Each control surface of a survey aircraft is moved by a link between a servo arm and a horn, 160 links a year. The two eyes are 53 mm apart, 3 mm thick and bored 2.2 mm, and they lie in one plane, so the link must run beside them. It can be put in from one side only, and a push-on washer 0.8 mm thick for a 2 mm shaft keeps each end in place. The servo stalls at 1.96 N m on an 18 mm arm, which puts 109 N through the link both ways. It works outdoors, in the airstream.

Bent wire does the whole job: a straight run with a pin at each end, both pointing the same way so that they enter the eyes together. Ball joints would add parts and width.

The 2 mm wire leaves 0.2 mm of play in the eyes. Its straight run lies 4.7 mm to the side of their mid-plane. The bends have a 3 mm radius, so they end 1.7 mm from that plane, just outside the eye's face at 1.5 mm, and only straight pin sits in the bore. On the far side the pin stands out by 3 mm, enough for the washer.

That offset sets the stress. At stall, 109 N x 4.7 mm on a modulus of 0.785 mm³ gives 650 MPa, plus 35 MPa of direct load. Soft stainless wire would bend for good; hard-drawn 301 spring wire stays elastic, and does not rust.

The model, in build123d:

```python
"""Pushrod."""

from build123d import *

BAY_Y = 44
SERVO_SHAFT = 9
ROD = 2
ROD_BEND = 3
ROD_SIDE = 4.7
ROD_PIN = 4.5
SHAFT_Y = BAY_Y + SERVO_SHAFT


def bent_wire(d, radius, *corners):
    """corners: y and z."""
    with BuildPart() as wire:
        with BuildLine(Plane.YZ) as path:
            FilletPolyline(*corners, radius=radius)
        with BuildSketch(Plane(path.wire() @ 0, z_dir=path.wire() % 0)):
            Circle(d / 2)
        sweep(path=path.wire())
    return wire.part


length = SHAFT_Y

result = bent_wire(ROD, ROD_BEND, (0, -ROD_PIN), (0, ROD_SIDE), (length, ROD_SIDE), (length, -ROD_PIN))
```
